Clamped between a vane motor's cylinder and its end cap in a 20 mm H6 bore, this plate closes the cylinder, holds the rotor's rear bearing and leads 5 bar air in and spent air out. Seen from behind, the cap's ports are 7 mm from the axis, inlet at 120 and exhaust at 60 degrees, while the cylinder's air channels lie outside flats 8.15 mm from the axis, at 210 and 330 degrees. A gasket 4.6 mm wide in the cap seals the inlet side along the 7 mm radius from 120 to 225 degrees. From the cylinder's face, the 4 x 9 x 4 mm bearing lies at 1.5 to 5.5 mm, flush with the cap, and carries about 97 N; its inner ring is 5.6 mm outside and sits 0.04 mm forward, against a 5.2 mm rotor collar. A 1.5 mm pin passes through at 270 degrees, 8.45 mm out. Volume: 1,000 a year.

Ports and channels lie 90 degrees apart, so the air has to travel round the bearing inside the plate. Two curved pockets on the 7 mm radius do this, milled from the rear and 4 mm deep. They leave a 1.5 mm web in front, which closes the cylinder.

Flats matching the cylinder's run back 4 mm and cut into the pockets from outside. The last 1.5 mm stays round, so the channels end there.

The inlet pocket is 2.8 mm wide, which leaves the gasket 0.9 mm of land on each side. The exhaust pocket is 3.4 mm, as spent air takes more room. It comes within 0.8 mm of the bearing seat, so the bearing can't grow.

The seat is 9 mm H6, and its shoulder holds the outer ring only. A 7.5 mm recess, 0.4 mm deep, clears the inner ring.

Vanes rub on the front face, so the plate is turned from 31CrMoV9, milled, nitrided and ground.

The part in CadQuery (millimetres):

```python
"""Rear plate."""

import cadquery as cq
from math import cos, radians, sin

EDGE, FINE_EDGE = 0.2, 0.1
SLIP = 0.02
ROTOR_BRG_D, ROTOR_BRG_W = 9, 4  # 684
MOTOR_D = 20
REAR_PLATE_L = 5.5
WEB = REAR_PLATE_L - ROTOR_BRG_W
INLET_ANGLE = -150
EXHAUST_ANGLE = -30
CHANNEL_R = 8.15
KIDNEY_START, PORT_R, PORT_ANGLE = -45, 7, 60
DOWEL_D = 1.5
DOWEL_R = 8.45
RECESS_D = 7.5
INLET_KIDNEY = 2.8
EXHAUST_KIDNEY = 3.4

OUT_R = (MOTOR_D - SLIP) / 2
BORE_R = 5.6 / 2
RECESS_R = RECESS_D / 2
SEAT_R = ROTOR_BRG_D / 2


def polar(r, angle):
    return r * cos(radians(angle)), r * sin(radians(angle))


def kidney(width, first, last):
    """The curved pocket between a port and its air channel, as a solid to cut away."""
    inner, outer = PORT_R - width / 2, PORT_R + width / 2
    middle = (first + last) / 2
    return (
        cq.Workplane("XY", origin=(0, 0, WEB))
        .moveTo(*polar(inner, first))
        .threePointArc(polar(inner, middle), polar(inner, last))
        .tangentArcPoint(polar(outer, last), relative=False)
        .threePointArc(polar(outer, middle), polar(outer, first))
        .tangentArcPoint(polar(inner, first), relative=False)
        .close()
        .extrude(ROTOR_BRG_W)
    )


# The turned plate, with its free edges broken
plate = (
    cq.Workplane("XZ")
    .polyline([
        (OUT_R - EDGE, 0),
        (OUT_R, EDGE),
        (OUT_R, REAR_PLATE_L - EDGE),
        (OUT_R - EDGE, REAR_PLATE_L),
        (SEAT_R + FINE_EDGE, REAR_PLATE_L),
        (SEAT_R, REAR_PLATE_L - FINE_EDGE),
        (SEAT_R, WEB),
        (RECESS_R + FINE_EDGE, WEB),
        (RECESS_R, WEB - FINE_EDGE),
        (RECESS_R, WEB - 0.4),
        (BORE_R + FINE_EDGE, WEB - 0.4),
        (BORE_R, WEB - 0.4 - FINE_EDGE),
        (BORE_R, FINE_EDGE),
        (BORE_R + FINE_EDGE, 0),
    ])
    .close()
    .revolve(360, (0, 0), (0, 1))
)

# The inlet and exhaust channels along the motor's outside
channel = cq.Workplane("XY").box(3, 14, REAR_PLATE_L - WEB, centered=(False, True, False)).translate((CHANNEL_R, 0, 0))
for angle in (INLET_ANGLE, EXHAUST_ANGLE):
    plate = plate.cut(channel.rotate((0, 0, 0), (0, 0, 1), angle))

plate = plate.cut(kidney(INLET_KIDNEY, 180 - PORT_ANGLE, 180 - KIDNEY_START))
plate = plate.cut(kidney(EXHAUST_KIDNEY, KIDNEY_START, PORT_ANGLE))

dowel = cq.Workplane("XY").center(0, -DOWEL_R).circle(DOWEL_D / 2).extrude(REAR_PLATE_L)
result = plate.cut(dowel)
```
